Design the push button on a toy robot's chest. It passes a child's finger press to a small switch on the board behind, and should show what it is for.

Datum: the seat behind the chest panel, z outward, y up, in mm.

- Panel hole: 11.4 across at the seat, face of the button wanted about 4 outside it.
- Behind the panel: a round room of 14.2, with a keyway 2.6 wide that reaches 7.8 above the axis. A ledge at z −1.95, with a hole of 11.8, ends the travel.
- Switch: plunger 3.5 across, top at z −5.8, closes after 0.25 of travel at 1.6 N. It must not be preloaded.
- A hard push may reach 67 N.
- It must not fall out or turn.

Quantity: 200,000 a year, for indoor use.

The panel's hole and the ledge behind it suggest a flanged cap that is trapped between them. It is 11 mm across, which leaves 0.2 mm a side. Its flange is 13.4 mm across and 1.2 thick, so it can't come out forwards and has 0.75 mm to move before the ledge.

A central stem ends at z −5.55, 0.25 mm short of the plunger. Scatter in the mouldings then doesn't hold the switch down, and it closes after 0.5 mm, before the ledge. A hard push therefore lands on the switch, which has to be tested for it. The stem is 2.8 mm across at its tip, so 67 N is 11 MPa in ABS.

A key 2 mm wide on the flange keeps the sign upright. The sign, a broken ring with a bar, is moulded 0.35 mm high, so it needs no printing.

Skirt and face are about 1.35 mm thick round a hollow, which suits injection moulding. The stem as drawn doesn't: it is solid and 3.1 mm across where it meets the face, over twice the wall, so the face will sink in the middle of the sign. Before the mould is made, the stem must become a cross of two ribs 2.8 mm wide, 0.8 thick at the face and 0.65 at the tip, where 67 N is then 21 MPa, about half of what ABS yields at.

The model, in CadQuery:

```python
"""Power button. z points out of the chest from the flange's seat, y up."""

import cadquery as cq

BUTTON_D = 11
BUTTON_FACE = -46
BUTTON_SEAT, BUTTON_FLANGE_D, BUTTON_FLANGE_T = -41.8, 13.4, 1.2
BUTTON_GAP = 0.25
CHEST_BOARD_Y = -31
TACT_SWITCH_H = 5  # height of the switch's plunger over the board

r, face, stem = BUTTON_D / 2, BUTTON_SEAT - BUTTON_FACE, BUTTON_SEAT - CHEST_BOARD_Y + TACT_SWITCH_H + BUTTON_GAP

button = (
    cq.Workplane("XZ")
    .polyline([(0, stem), (1.4, stem), (1.55, face - 1.6), (r - 1.4, face - 1.6), (r - 1.3, -BUTTON_FLANGE_T), (BUTTON_FLANGE_D / 2, -BUTTON_FLANGE_T),
               (BUTTON_FLANGE_D / 2, 0), (r, 0), (r - 0.06, face - 0.6), (r - 0.6, face), (r - 1.1, face), (r - 1.4, face - 0.25), (0, face - 0.25)])
    .close()
    .revolve(360, (0, 0), (0, 1))
)
key = cq.Workplane("XY", origin=(-1, r, -BUTTON_FLANGE_T)).box(2, BUTTON_FLANGE_D / 2 + 0.7 - r, BUTTON_FLANGE_T, centered=False)

# the power sign, in relief
sign = (
    cq.Sketch()
    .circle(3.1)
    .circle(2.3, mode="s")
    .push([(0, 2.5)])
    .rect(2.4, 3, mode="s")
    .reset()
    .push([(0, 1.3)])
    .slot(4.4 - 0.9, 0.9, angle=90)
    .reset()
)
relief = cq.Workplane("XY", origin=(0, 0, face - 0.25)).placeSketch(sign).extrude(0.35)

result = button.union(key).union(relief)
```
